Behind a band saw blade, above and below the table, a rod takes the thrust of the work. The same part serves both places, so we need 800 a year.

Measure backwards from the middle of the blade's width. Blades are 3 to 16 mm wide, so their backs lie between 1.5 and 8 mm. The rod carries a carbide wear disc, 9.5 mm across and 3 mm thick, which stands 0.1 mm off the blade. The rod slides through 10 mm bores in the guide head and in a 25 mm square bar. The upper bar begins at 51 mm, the lower at 45 mm, with a solid wall right behind it at 70 mm. In both, an M6 screw clamps the rod from the side, on an axis at 59 mm.

Thrust is up to 150 N. The blade runs at up to 265 m/min, with coolant mist and fine chips. Users reset the rod at each change of blade width.

Length is the whole design. With a 3 mm blade the rod starts at 1.5 + 0.1 + 3 = 4.6 mm, and its tail must still cover the tip of the clamp screw, which is 4.8 mm wide and reaches to 61.4 mm, with 1 mm more for the tail's chamfer. With a 16 mm blade it starts at 11.1 mm and must end before the wall at 70 mm. So it has to be between 57.8 and 58.9 mm long. I choose 58 mm.

The diameter is 9.96 mm, which gives 0.04 mm of play in the bores: free to slide by hand, yet without noticeable tilt. Both ends have a 1 mm chamfer, to enter the bores easily.

A plain round rod wouldn't stay free to slide: the clamp screw bites into the shank at each reset, and the burrs it raises would bind in 0.04 mm of play. So the rod has a flat 1 mm deep on the screw's side, from 44 mm behind its front end to the tail. The screw's tip lands on it from 45.5 mm, with a 16 mm blade, to 56.8 mm, with a 3 mm blade. The flat is 6 mm wide and takes the whole 4.8 mm tip, so that the burrs stay clear of the bores.

The disc takes the wear, so the rod itself needn't be hard. C45 is strong enough for 150 N and takes silver brazing. The ends are turned on bar and the shank is ground, since it must slide. Then the flat is milled and deburred. The disc is brazed on, and blackening comes last because brazing heat would spoil it.

CAD program (OpenSCAD, mm):

```openscad
// Back rod, upright on the z axis: z = 0 is its front end, where the disc is brazed on, and z runs backwards.

$fn = 96;

GUIDE_ROD_D = 10;
GUIDE_ROD_L = 61;
CARBIDE_DISC_T = 3;
BACK_ROD_D = GUIDE_ROD_D - 0.04;
BACK_ROD_L = GUIDE_ROD_L - CARBIDE_DISC_T;
FLAT_DEEP = 1;
FLAT_START = 44;  // the clamp screw's tip lands between 45.5 and 56.8

module pin(d, length) {
    r = d / 2;
    c = 0.1 * d;
    rotate_extrude()
        polygon([
            [0, 0],
            [r - c, 0],
            [r, c],
            [r, length - c],
            [r - c, length],
            [0, length]
        ]);
}

difference() {
    pin(BACK_ROD_D, BACK_ROD_L);
    // Flat for the clamp screw, toward +x: its burrs stay clear of the bores
    translate([BACK_ROD_D / 2 - FLAT_DEEP, -BACK_ROD_D / 2, FLAT_START])
        cube([BACK_ROD_D, BACK_ROD_D, BACK_ROD_L]);
}
```
